A load plate turns on a slewing bearing, and this gear joins the two and drives them. Heights are from the bearing's upper face. The bearing's outer ring, 295 mm across, turns with the gear and is held by twelve M10 screws from below on a 270 mm circle; its inner ring, 227 mm across, stands still. The plate lies at 22 mm, with eight M8 screws on 285 mm and two 8 mm dowels on the same circle. A 19-tooth pinion of module 2.5 stands 190 mm from the axis, from -2 to 18 mm high. Torque on the plate reaches 380 N m. An 8 mm marker pin for a sensor hangs outside the bearing. Slow indoor use, greased; 200 a year.

Centre distance and pinion fix the tooth count: 2 x 190 / 2.5 - 19 = 133. At peak torque the tooth force is 380 / 0.166 = 2.3 kN, or about 2,290 / (20 x 2.5 x 0.45) = 102 MPa at the root. C45 takes that without hardening. The blank is turned, drilled, hobbed and blackened.

The teeth run from -3 to 22 mm, so they cover the pinion's full width. The 3 mm that hangs down forms a skirt with a 295.15 mm seat, which centres the gear on the bearing.

The bore is 246 mm, so nothing touches the standing inner ring. The M10 and M8 holes are tapped right through, and the dowels sit halfway between plate screws. The marker's hole lies on 310 mm, behind a tooth and not behind a gap, where only 4 mm of metal would be left.

The part in CadQuery (millimetres):

```python
"""Ring gear."""

import math
import cadquery as cq

LARGE_PILOT_PLAY = 0.15  # at the wide pilots of bolted discs and rings, H8/e8
LEAD_IN = 0.5
DOWEL_D = 8


def ring(count, circle, start=0.0):
    """Points on a bolt circle."""
    turns = [math.radians(start + 360 * k / count) for k in range(count)]
    return [(circle / 2 * math.cos(a), circle / 2 * math.sin(a)) for a in turns]


PLATE_BOLTS = ring(8, 285)
PLATE_DOWEL_ANGLE = 22.5
PLATE_DOWELS = ring(2, 285, PLATE_DOWEL_ANGLE)  # the first stands in a hole of the plate, the second in a slot
MODULE = 2.5
BACKLASH = 0.12
RING_GEAR_TEETH = 133
SLEW = (160, 295, 35)
SLEW_OUTER_SCREWS = ring(12, 270, 7.5)
RING_GEAR_T, RING_GEAR_SKIRT, RING_GEAR_BORE = 22, 3, 246
RING_GEAR_SEAT_D = SLEW[1] + LARGE_PILOT_PLAY
FLAG_AT = ring(1, 310, 7 * 360 / RING_GEAR_TEETH)[0]


def gear_outline(plane, teeth):
    """Involute spur teeth of 20 degrees, the first on +x."""
    pitch, angle = MODULE * teeth / 2, math.radians(20)
    base, root, tip = pitch * math.cos(angle), pitch - 1.25 * MODULE, pitch + MODULE
    middle = (root + tip) / 2

    def flank(r, tooth, side):
        roll = math.acos(min(base / r, 1))
        half = (math.pi * MODULE / 2 - BACKLASH) / (2 * pitch) + math.tan(angle) - angle - math.tan(roll) + roll
        a = 2 * math.pi * tooth / teeth + side * half
        return r * math.cos(a), r * math.sin(a)

    outline = plane.moveTo(*flank(root, 0, -1))
    for k in range(teeth):
        if k > 0:
            outline = outline.lineTo(*flank(root, k, -1))
        outline = (
            outline.threePointArc(flank(middle, k, -1), flank(tip, k, -1))
            .lineTo(*flank(tip, k, 1))
            .threePointArc(flank(middle, k, 1), flank(root, k, 1))
        )
    return outline.close()


# Bore and seat, each with its lead-ins
bore_r, seat_r = RING_GEAR_BORE / 2, RING_GEAR_SEAT_D / 2
bore = (
    cq.Workplane("XZ")
    .polyline([
        (0, -RING_GEAR_SKIRT),
        (seat_r + LEAD_IN, -RING_GEAR_SKIRT),
        (seat_r, -RING_GEAR_SKIRT + LEAD_IN),
        (seat_r, 0),
        (bore_r + LEAD_IN, 0),
        (bore_r, LEAD_IN),
        (bore_r, RING_GEAR_T - LEAD_IN),
        (bore_r + LEAD_IN, RING_GEAR_T),
        (0, RING_GEAR_T),
    ])
    .close()
    .revolve(360, (0, 0, 0), (0, 1, 0))
)

gear = (
    gear_outline(cq.Workplane("XY", origin=(0, 0, -RING_GEAR_SKIRT)), RING_GEAR_TEETH)
    .extrude(RING_GEAR_T + RING_GEAR_SKIRT)
    .cut(bore)
)

result = (
    gear.faces(">Z")
    .workplane(origin=(0, 0, RING_GEAR_T))
    .pushPoints(SLEW_OUTER_SCREWS)
    .hole(10)
    .pushPoints(PLATE_BOLTS)
    .hole(8)
    .pushPoints([*PLATE_DOWELS, FLAG_AT])
    .hole(DOWEL_D)
)
```
